Operators of a machine tool hang the air gun on its front panel between uses, often with wet gloves, and it must not shake off. The gun has an eye 8 mm thick with a 12 mm hole, and its middle should hang 70 mm in front of the panel, which leaves room for a gloved hand behind it. The panel is 2 mm steel with a 6.2 mm hole, and it is reachable from behind during assembly. Gun and hose together pull down with up to 10 N, and coolant splashes everything there.

The gun needs a smooth arm with something at its tip to stop the eye. I turn the whole peg from stainless 304 bar, as paint would soon wear off under the eye.

Under the eye the arm is 8 mm in diameter, and it ends in an 11 mm knob, 4 mm long. The 12 mm eye slips over the knob, then drops 2 mm onto the arm. The knob now stands 1.5 mm above the top of the hole, so the gun must be lifted to come off.

At the panel the arm's shoulder bears on the front face, and 6 mm of M6 thread behind takes a nut. A 4.6 mm undercut lies within the sheet, so the thread runs out cleanly. It is the weakest section: with the eye against the knob, 10 N × 72 mm over 9.6 mm³ gives 75 MPa. A hard tug of about 30 N would bend it.

From the panel to 66 mm out the arm is 13 mm thick, for two reasons. On a plain 8 mm arm nothing keeps the gun 70 mm out, as the eye can slide along it to the panel and leave no room for a hand. The shoulder of such an arm is also too small: its chamfer leaves a 7 mm face on the 6.2 mm hole, a rim of 0.4 mm, and the 4.6 mm neck can sit 0.8 mm off centre. The eye can't pass the 13 mm step, so the gun's middle stays 70 to 72 mm out. The thicker arm's shoulder has a 12 mm face, which laps the hole by at least 2.1 mm wherever the neck sits.

The part in FreeCAD (millimetres):

```python
"""Gun peg, along y. The origin lies on its axis at the middle of the gun's eye, 70 mm in front of the panel; y runs toward the panel."""

import FreeCAD as App
import Part
from FreeCAD import Vector

SHEET = 2
GUN_AT = (853, -70, 962)  # the origin's place on the machine, where the panel's front face is y = 0; only y is used here

lead = 0.5
step = 8 / 2  # stops the back of the eye, which is 8 thick
seat = -GUN_AT[1]
neck_end = SHEET - GUN_AT[1]
tip = 8 - GUN_AT[1]
tip_lead = (6 - 4.6) / 4  # half the width of the shoulder behind the tip

# Half section as (radius, place along y)
profile = [
    (0, -10),
    (11 / 2 - lead, -10),
    (11 / 2, -10 + lead),
    (11 / 2, -6 - lead),
    (11 / 2 - lead, -6),
    (8 / 2, -6),
    (8 / 2, step),
    (13 / 2 - lead, step),
    (13 / 2, step + lead),
    (13 / 2, seat - lead),
    (13 / 2 - lead, seat),
    (4.6 / 2, seat),
    (4.6 / 2, neck_end),
    (6 / 2 - tip_lead, neck_end),
    (6 / 2, neck_end + tip_lead),
    (6 / 2, tip - lead),
    (6 / 2 - lead, tip),
    (0, tip),
]

points = [Vector(r, y, 0) for r, y in profile]
face = Part.Face(Part.makePolygon(points + points[:1]))
result = face.revolve(Vector(0, 0, 0), Vector(0, 1, 0), 360)
Part.show(result)
```
